At each end of a ball guide's fixed block, something has to turn the balls from the loaded row into the return hole. Take the block's end face and the plane of the balls as datums.

Balls are 2.5 mm; loaded rows at ±12.25, returns at ±7.75. A separate half-round inner guide, R1.1 and 4 tall, sits at ±10. The block has M2 threads at ±3.8, each in a 3.8 mm recess 1 deep.

Around it runs a steel channel with walls at ±12.5 and its floor 3.5 below. Each wall has an R1.33 ball groove, with a 1.1 wide relief groove in its root, 14.25 from the centre. The body lies 3.5 above. Outside comes a 0.8 mm rubber scraper under a steel plate, to be squeezed to 0.7.

Allow 5 mm of length without the scraper. Dusty air, greased balls, 8,000 a year.

Balls rub along this part at every stroke, and the turn is a curved pocket, so I mould it in acetal, which slides well. It is 4.5 mm thick. The ball way is 2.8 mm wide on a 2.25 mm turning radius, which leaves 0.85 mm behind it.

The hard point is getting balls out of the channel's groove. A tongue fills that groove over the outer 2.2 mm, and a thin lip runs on to the block inside the relief groove, under the balls, and scoops them out. Both keep 0.15 mm from the steel.

Two 3.7 mm spigots centre the turns on the block's holes. On the outside, bosses 0.7 mm high carry the screws' load past the rubber and set its squeeze. The top edge stays 0.6 mm below the body, so a gate stub there touches nothing. The sides have 1 degree of draft.

The model, in FreeCAD:

```python
"""Guide cover."""

import math
import FreeCAD as App
import Part
from FreeCAD import Vector

HEIGHT = 30
AXIS_Z, RACE_Z = 21.5, 8.5  # heights above the channel's outer face: an axis in the body, and the ball rows
SIDES = (-1, 1)
CLEAR = {2: 2.2, 3: 3.4, 4: 4.5}
BODY_H = 18
MOUNT_Z = HEIGHT - AXIS_Z
DECK_Z = MOUNT_Z - BODY_H
CHANNEL_W = 25
FLOOR_T = 5
BALL_D = 2.5
BALL_WAY_D = 2.8
TURN_R = 2.25
GUIDE_GAP = 0.5
BLOCK_W = CHANNEL_W - 2 * GUIDE_GAP
BLOCK_LOW, BLOCK_HIGH = FLOOR_T + GUIDE_GAP - RACE_Z, AXIS_Z + DECK_Z - RACE_Z
RACE_Y = (CHANNEL_W - GUIDE_GAP) / 2
ARCH_R, CONTACT_ANGLE = 1.33, 45
ARCH_SHIFT = (ARCH_R - BALL_D / 2) * math.cos(math.radians(CONTACT_ANGLE))  # of a flank's centre from the ball's, in y and in z
ROOT_W = 1.1
TABLE_ROOT = 2
COVER_T, COVER_R, COVER_PLAY, DRAFT = 4.5, 0.5, 0.1, 1
COVER_CORE = (2.8, 3.8, 3)
TONGUE_L, TONGUE_PLAY = 2.2, 0.15
RETURN_R, RETURN_H = 1.1, 4
COVER_HIGH, GATE_RELIEF_R = BLOCK_HIGH - GUIDE_GAP, 0.8  # room for the gate stubs of cover and return guides
BOSS_D, BOSS_H = 3.8, 0.7
SPIGOT_D = 3.7
SPIGOT_L = 0.8
COVER_SCREW_Y = 3.8

X_DIR, Y_DIR, Z_DIR = Vector(1, 0, 0), Vector(0, 1, 0), Vector(0, 0, 1)


def rounded_rectangle(x, width, height, radius, z=0):
    """Wire across the x axis, centred at height z."""
    arcs = []
    for i, (sy, sz) in enumerate(((1, 1), (-1, 1), (-1, -1), (1, -1))):
        centre = Vector(x, sy * (width / 2 - radius), z + sz * (height / 2 - radius))
        angles = [math.radians(90 * i + a) for a in (0, 45, 90)]
        arcs.append(Part.Arc(*[centre + Vector(0, radius * math.cos(a), radius * math.sin(a)) for a in angles]))
    edges = []
    for i, arc in enumerate(arcs):
        edges.append(arc.toShape())
        edges.append(Part.LineSegment(arc.EndPoint, arcs[(i + 1) % 4].StartPoint).toShape())
    return Part.Wire(edges)


def guide_section(x, inset, high=BLOCK_HIGH):
    """Outline of what is screwed to the block's ends."""
    return rounded_rectangle(
        x,
        BLOCK_W - 2 * inset,
        high - BLOCK_LOW - 2 * (inset + COVER_PLAY),
        COVER_R - inset,
        (BLOCK_LOW + high) / 2,
    )


def tongue_section(x, play):
    """What reaches into one of the channel's two ball grooves, that far from its flanks."""
    r = ARCH_R - play
    y = RACE_Y - ARCH_SHIFT
    half_w = math.sqrt(r**2 - ARCH_SHIFT**2)
    inner, outer = Vector(x, y - half_w, 0), Vector(x, y + half_w, 0)
    top, bottom = Vector(x, y, r - ARCH_SHIFT), Vector(x, y, ARCH_SHIFT - r)
    return Part.Wire([Part.Arc(outer, top, inner).toShape(), Part.Arc(inner, bottom, outer).toShape()])


def lip_section(x, play, inset):
    """What reaches on into its relief groove."""
    y1, y2 = RACE_Y + inset, RACE_Y + TABLE_ROOT - play - inset
    z = ROOT_W / 2 - play - inset
    return Part.makePolygon([Vector(x, y1, -z), Vector(x, y2, -z), Vector(x, y2, z), Vector(x, y1, z), Vector(x, y1, -z)])


def turn_pocket():
    way_r = BALL_WAY_D / 2
    seat_r, seat_z = RETURN_R + COVER_PLAY, RETURN_H / 2 + COVER_PLAY
    upper = [
        (TURN_R, way_r),
        (seat_r, way_r),
        (seat_r, seat_z),
        (GATE_RELIEF_R, seat_z),
        (GATE_RELIEF_R, BLOCK_HIGH),  # clears the return guide's gate stub, either way up
        (0, BLOCK_HIGH),
    ]
    points = [Vector(0, -r, z) for r, z in upper] + [Vector(0, -r, -z) for r, z in reversed(upper)]
    turn = Part.Arc(points[-1], Vector(0, -TURN_R - way_r, 0), points[0]).toShape()
    profile = Part.Wire([turn] + Part.makePolygon(points).Edges)
    return Part.Face(profile).revolve(Vector(0, 0, 0), Z_DIR, 180)


slope = math.tan(math.radians(DRAFT))
cover = Part.makeLoft(
    [guide_section(COVER_T, 0, COVER_HIGH), guide_section(0, COVER_T * slope, COVER_HIGH)], True, True
)

# Tongues fill the channel's ball grooves. Their lips run on to the block in the relief grooves, under the balls, and scoop them out
tongue = Part.Face(tongue_section(COVER_T - TONGUE_L, TONGUE_PLAY)).extrude(X_DIR * TONGUE_L)
lip_inset = COVER_T * math.tan(math.radians(DRAFT / 2))
lip = Part.makeLoft(
    [lip_section(COVER_T, TONGUE_PLAY, 0), lip_section(0, TONGUE_PLAY, lip_inset)], True, True
)
added = [tongue, lip] + [s.mirror(Vector(0, 0, 0), Y_DIR) for s in (tongue, lip)]

bores = []
bore_r = CLEAR[2] / 2
wide_r = bore_r + COVER_T * slope
for s in SIDES:
    y = s * COVER_SCREW_Y
    # Spigots centre the turns on the raceways and return holes
    added.append(Part.makeCylinder(SPIGOT_D / 2, SPIGOT_L, Vector(-SPIGOT_L, y, 0), X_DIR))
    bores.append(Part.makeCylinder(wide_r, SPIGOT_L, Vector(-SPIGOT_L, y, 0), X_DIR))
    bores.append(Part.makeCone(wide_r, bore_r, COVER_T, Vector(0, y, 0), X_DIR))
    # Bosses take the screws' load past the scraper, and limit its squeeze to 12%
    added.append(Part.makeCylinder(BOSS_D / 2, BOSS_H, Vector(COVER_T, y, 0), X_DIR))
    bores.append(Part.makeCylinder(bore_r, BOSS_H, Vector(COVER_T, y, 0), X_DIR))
cover = cover.multiFuse(added).removeSplitter()
cover = cover.cut(bores)

# Turns, and the seats of the return guides
for s in SIDES:
    cover = cover.cut(turn_pocket().translated(Vector(0, s * (RACE_Y - TURN_R), 0)))

core_w, core_h, core_l = COVER_CORE
core_inset = core_l * slope
core = Part.makeLoft(
    [
        rounded_rectangle(0, core_w, core_h, 0.6),
        rounded_rectangle(core_l, core_w - 2 * core_inset, core_h - 2 * core_inset, 0.6 - core_inset),
    ],
    True,
    True,
)
cover = cover.cut(core)

result = cover.removeSplitter()
Part.show(result)
```
